- Turns a toy robot's face drum between two expressions.
- Datum: the drum's axis; x is measured from the robot's middle, and this end is at negative x.
- Drum journal: 4.4 mm, with a flat 1.6 from the axis, from x -33.2 to -45.1. The gear turns with it.
- Driving pinion: acetal, module 0.8, 14 teeth, 16.8 mm away, on x -41.4 to -47.3. The drum turns half as far as the pinion.
- A guard's face stands at x -33.0. Round the axis it has a shield of 8.2 inside radius, out to x -41.2.
- Two stops on the guard, from x -33 to -36.3 and radius 4.3 to 7.3, must end the turn after 110 degrees. At rest the journal's flat faces ahead, and the first stop lies just above the line straight aft from the axis; the turn carries that side down.
- Normal torque 4 N mm; a child's thumb on the teeth, 120 N mm.
- Seen from outside. 60,000 a year.

A distance of 16.8 mm and a ratio of 2 give 28 teeth of module 0.8. They are 3.5 mm wide and end flush with the journal. The middle is dished to a 1.6 mm web, so the wall is even and does not sink.

The thumb decides the rest. A hub 7.6 mm across runs inward for 8.1 mm and stops 0.5 short of the guard. Along it stands a rib, 1.8 mm thick, out to radius 6.8: inside the shield, and in the way of both stops. 120 N mm at about 5.5 mm is 22 N. Counting only the 2.8 mm that touches a stop, where draft has thinned the rib to 1.65 mm, its root sees 22 × 1.8/(2.8 × 1.65²/6) = 31 MPa, which nylon carries.

The bore is 0.09 mm tight, with a flat to match the journal's, so it presses on in one position only and the eyes end up level. PA6 pairs well with the acetal pinion. The gate sits on the hub's end, away from the teeth and out of sight.

The part in build123d (millimetres):

```python
"""Face gear, built about the drum's axis.

z = 0 is the inner face of the teeth, at x -41.6 on the robot; z points outboard, toward the robot's negative x, and +x here points ahead at rest."""

from math import acos, cos, degrees, pi, radians, sin, tan
from build123d import *

ADD = Mode.ADD
CUT = Mode.SUBTRACT
SIDES = (1, -1)  # left, right
DRAFT = 0.6
WALL = 1.6
TIGHT = 0.09
FACE_GEAR = (0.8, 28)
PRESSURE = radians(20)


def pitch_r(gear):
    return gear[0] * gear[1] / 2


def polar(r, angle, centre=(0, 0)):
    return centre[0] + r * cos(radians(angle)), centre[1] + r * sin(radians(angle))


def lean(height):
    """How far a drafted wall leans in over that height."""
    return height * tan(radians(DRAFT))


CASE_WALL = 1.8
JOURNAL_D = 4.4
FLAT = 0.6
GUARD_X = -31.2
FACE_GEAR_X = -41.6
FACE_GEAR_W = 3.5


def at_x(x):
    return Plane.YZ.offset(x)


def at_y(y):
    return Plane.XZ.offset(-y)


def at_z(z):
    return Plane.XY.offset(z)


def drafted(face, way, draft):
    prism = Solid.extrude(face, way)
    if not draft:
        return prism
    along = way.normalized()
    walls = [f for f in prism.faces() if abs(f.normal_at().dot(along)) < 0.5]
    return prism.draft(walls, Plane(face.center(), z_dir=along), draft)


def pad(outline, to, draft=DRAFT, mode=ADD):
    """Extrudes a sketch from its plane to the coordinate `to`, narrowing by the mould's draft."""
    root = outline.workplanes[0]
    axis = Vector(*map(abs, root.z_dir))
    add([drafted(face, axis * (to - root.origin.dot(axis)), draft) for face in outline.sketch.faces()], mode=mode)


def block(x, y, z, pull="z", r=0, draft=DRAFT, mode=ADD):
    """A rib, lug or pocket between two x, y and z. Along the pull, the first is its root and the second its tip."""
    plane, u, v, (root, tip) = {"x": (at_x, y, z, x), "y": (at_y, x, z, y), "z": (at_z, x, y, z)}[pull]
    with BuildSketch(plane(root)) as outline:
        with Locations((sum(u) / 2, sum(v) / 2)):
            Rectangle(abs(u[1] - u[0]), abs(v[1] - v[0]))
        if r:
            fillet(outline.vertices(), r)
    pad(outline, tip, draft, mode)


def peg(root, axis, to, d, draft=DRAFT, lead=0, mode=ADD):
    """A round boss, peg or pocket of diameter d at its root, to the coordinate `to` along an axis; lead chamfers its tip."""
    length = to - root["xyz".index(axis)]
    way = Vector(*(length * (axis == name) for name in "xyz"))
    tip = d / 2 - abs(length) * tan(radians(draft))
    pin = Solid.make_cone(d / 2, tip, abs(length), Plane(root, z_dir=way)) if draft else Solid.make_cylinder(tip, abs(length), Plane(root, z_dir=way))
    add(pin.chamfer(lead, None, pin.edges().sort_by(Axis(root, way))[-1:]) if lead else pin, mode=mode)


def about(middle, half):
    return middle - half, middle + half


def involute(angle):
    return tan(angle) - angle


def teeth(gear, shave=0, pointed=False):
    """Outline of a 20 degree spur gear with a tooth on +x and a tenth of a module of backlash; shave takes the draft off.

    Pointed, it is the narrow edge in which such teeth end."""
    m, count = gear
    base, tip, root = pitch_r(gear) * cos(PRESSURE), pitch_r(gear) + m - shave, pitch_r(gear) - 1.25 * m - shave
    start = base if base - root > 0.3 * m else root
    flank = (start, 0.6 * start + 0.4 * tip, tip)
    edges = []
    for k in range(count):

        def spot(r, side, tooth=k):
            half = (pi / 2 - 0.1) / count + involute(PRESSURE) - involute(acos(min(base / r, 1))) - shave / base
            return polar(r, 360 * tooth / count + side * degrees(half / 8 + 0.06 * m / r if pointed else half))

        edges += [Edge.make_three_point_arc(*(spot(r, side) for r in flank)) for side in SIDES]
        edges += [Edge.make_line(spot(root, side), spot(start, side)) for side in SIDES if start > root]
        edges += [Edge.make_line(spot(tip, -1), spot(tip, 1)), Edge.make_line(spot(root, 1), spot(root, -1, k + 1))]
    return Face(Wire(edges))


def spur(gear, root, tip, turn=0, shave=0):
    """Spur teeth between two z. Faces over 8 wide taper toward the tip."""
    first = Location((0, 0, root), turn) * teeth(gear, shave)
    if abs(tip - root) <= 8:
        add(Solid.extrude(first, (0, 0, tip - root)))
    else:
        last = Location((0, 0, tip), turn) * teeth(gear, shave + lean(abs(tip - root)))
        add(Solid.make_loft([first.outer_wire(), last.outer_wire()], ruled=True))


def keyed_hole(d, mouth, to):
    """A tight bore with a flat on +x."""
    with BuildSketch(at_z(mouth)) as bore:
        Circle((d - TIGHT) / 2)
        with Locations((d - FLAT, 0)):
            Rectangle(d, d, mode=CUT)
    pad(bore, to, 0, CUT)


hub = GUARD_X - CASE_WALL - 0.5 - FACE_GEAR_X
with BuildPart() as gear:
    spur(FACE_GEAR, 0, FACE_GEAR_W)
    peg((0, 0, FACE_GEAR_W), "z", WALL, 17.2, mode=CUT)
    peg((0, 0, WALL), "z", FACE_GEAR_W, 7.6)
    peg((0, 0, 0), "z", -hub, 7.6)
    block((-6.8, -3), about(0, 0.9), (0, -hub))  # meets the guard's stops
    keyed_hole(JOURNAL_D, -hub, FACE_GEAR_W)

result = gear.part
```
